An actuator beside a fire monitor's barrel works a lever at the mouth, and this rod links the two. The pins are parallel and 249 mm apart. At the actuator it is a 6 mm pin across a fork with a 4.6 mm slot; the fork is 16 mm in diameter. At the lever it is a 9.92 mm bronze journal, 4.6 mm long between a shoulder and a washer. Both gaps share one midplane, 63.5 mm from the barrel's axis, and the barrel is 99 mm across.

The rod normally pulls, with up to 1,500 N. If the lever jams on the way back, the actuator pushes with 1,600 N before it cuts out. The rod tilts by less than a degree as it works. It lives outdoors in spray. Make 300 a year.

Pushing against a jam decides the section, not pulling. A flat bar 16 × 4 mm, pinned over 249 mm, buckles sideways at π² × 193,000 × 85 / 249² = about 2,600 N, against 1,600 N. At 3 mm it would be 1,100 N and the rod would fold. Four millimetres also runs in the 4.6 mm gaps with 0.3 mm on each side.

The ends are rounded at 8 mm radius, matching the fork. The lever eye is 10 mm, which leaves 6 × 4 = 24 mm² beside the hole and 67 MPa at 1,600 N. The 6 mm pin bears on its eye with the same 67 MPa.

Stainless 304 suits the spray. The shape is flat and straight, so it is laser-cut from sheet, and both eyes are reamed because a cut edge is too rough for a turning joint.

The model, in CadQuery:

```python
"""Push rod."""

import cadquery as cq

PIVOT_AT = 575
PIN_D = 6
LEVER_PIN = (-22, 46)
ROD_WIDTH = 16
ROD_PLATE = 4
ROD_PIN = 10
CLEVIS_AT = 348
ROD_LENGTH = PIVOT_AT - LEVER_PIN[0] - CLEVIS_AT

result = (
    cq.Workplane("XY")
    .center(ROD_LENGTH / 2, 0)
    .slot2D(ROD_LENGTH + ROD_WIDTH, ROD_WIDTH)
    .extrude(ROD_PLATE)
    .cut(cq.Workplane("XY").circle(PIN_D / 2).extrude(ROD_PLATE))
    .cut(cq.Workplane("XY").center(ROD_LENGTH, 0).circle(ROD_PIN / 2).extrude(ROD_PLATE))
)
```
